The widest joints of a gripper's fingers turn on this pin: three in each of three fingers, so 540 a year. In every one, the outermost link plates are 2 mm thick and measure 23 mm over their outer faces. Moving links run on bronze bushes with a bore of 5.03 mm, while other parts have plain holes of 5.00 or 5.03 mm into which the pin must slide by hand. Washers 9 mm across, for M3, close both ends without pinching the links. The worst place is the finger's base, where a boss 10.9 mm wide holds the pin in the middle and up to 295 N comes in from both sides, at most 10.5 mm from the centre. The air is dry, and the pins are drawn for service.

The washers must stop on the pin, not on the links. I make it 23.2 mm long, 0.1 mm past each outer face, so the end screws can be tightened fully while the joint stays free.

- Diameter 4.99 mm runs with 0.04 mm in the bushes and still slides into the 5.00 mm holes. Without a head or shoulder, the pin goes in and out from either side.
- Each end has an M3 thread 6 mm deep.
- If the whole load came in at the outermost plates, half of it would bend the pin at the boss's edge: 148 N × 5.05 mm = 750 N mm. The thread reaches almost to that place; with its bore taken out the modulus is 10.6 mm³, and the stress 71 MPa.

That suits 303 stainless, which taps easily and doesn't rust in a joint without covers. The pin is faced and tapped on the lathe, then ground, since the fit depends on its diameter.

The part in build123d (millimetres):

```python
"""Long pin."""

import math
from build123d import *

THREAD_PITCH = {2: 0.4, 2.5: 0.45, 3: 0.5, 4: 0.7, 5: 0.8, 6: 1}
EDGE = 0.3
PLATE_T, PLATE_GAP, MIDDLE_T, CORE_W = 2, 1, 3, 13
PIN_D, PIN_PLAY, PIN_THREAD = 5, 0.1, 6
ARBOR_D = 8
DRAW = 0.2
BACK_LAYER = MIDDLE_T / 2 + PLATE_GAP
FIRST_LAYER = CORE_W / 2
LEVER_LAYER = FIRST_LAYER + PLATE_T + PLATE_GAP
FINGER_W = CORE_W + 2 * PLATE_T
PIN_LEN = {name: 2 * (layer + PLATE_T + PIN_PLAY) for name, layer in (("Long pin", LEVER_LAYER), ("Middle pin", FIRST_LAYER), ("Short pin", BACK_LAYER))}
PIN_LEN["Tip pin"] = CORE_DOWEL_LEN = FINGER_W - 2 * DRAW
ARBOR_LEN = FIRST_LAYER - PLATE_GAP - MIDDLE_T / 2
PIN_SIZE = PIN_D - 0.01
LOW, HIGH = (Align.CENTER, Align.CENTER, Align.MIN), (Align.CENTER, Align.CENTER, Align.MAX)


def holes(points, d, z=None, depth=None, up=False):
    """Holes along z: through, or from the face at z down (or up) to a depth."""
    with Locations(*[(x, y, z or 0) for x, y in points]):
        Cylinder(d / 2, depth or 500, align=(LOW if up else HIGH) if depth else Align.CENTER, mode=Mode.SUBTRACT)


def tap_depths(size, thread):
    """Depth of the tap and of the drill, for that length of full thread."""
    return thread, thread + 2 * THREAD_PITCH[size]


def bored(at, way, d, depth, point=False):
    """One hole from a point along a direction; a blind one may end in the drill's point."""
    with Locations(Plane(at, z_dir=way)):
        Cylinder(d / 2, depth, align=LOW, mode=Mode.SUBTRACT)
        if point:
            with Locations((0, 0, depth)):
                Cone(d / 2, 0, d / 2 / math.tan(math.radians(59)), align=LOW, mode=Mode.SUBTRACT)


def tapped(at, way, size, thread):
    bored(at, way, size - THREAD_PITCH[size], tap_depths(size, thread)[1], point=True)
    bored(at, way, size, thread)


def turned(*points):
    """Revolves a half section (radius, z) about z. Three values are a point that an arc passes through."""
    with BuildSketch(Plane.XZ, mode=Mode.PRIVATE) as sketch:
        with BuildLine():
            for before, a, b in zip(points[-1:] + points, points, points[1:] + points[:1]):
                if len(a) == 3:
                    ThreePointArc(before, a[:2], b)
                elif len(b) == 2:
                    Line(a, b)
        make_face()
    revolve(sketch.sketch, Axis.Z)


def sleeve(bore, d, z0, z1, edge=EDGE):
    turned((bore / 2, z0), (d / 2 - edge, z0), (d / 2, z0 + edge), (d / 2, z1 - edge), (d / 2 - edge, z1), (bore / 2, z1))


length = PIN_LEN["Long pin"]
collar = False

with BuildPart() as part:
    sleeve(0, PIN_SIZE, -length / 2, length / 2)
    if collar:
        with Locations((0, 0, MIDDLE_T / 2)):
            Cylinder(ARBOR_D / 2, ARBOR_LEN, align=LOW)
    if length < 2 * PIN_THREAD:
        holes([(0, 0)], 3)
    else:
        for s in (1, -1):
            tapped((0, 0, s * length / 2), (0, 0, -s), 3, PIN_THREAD)

result = part.part
```
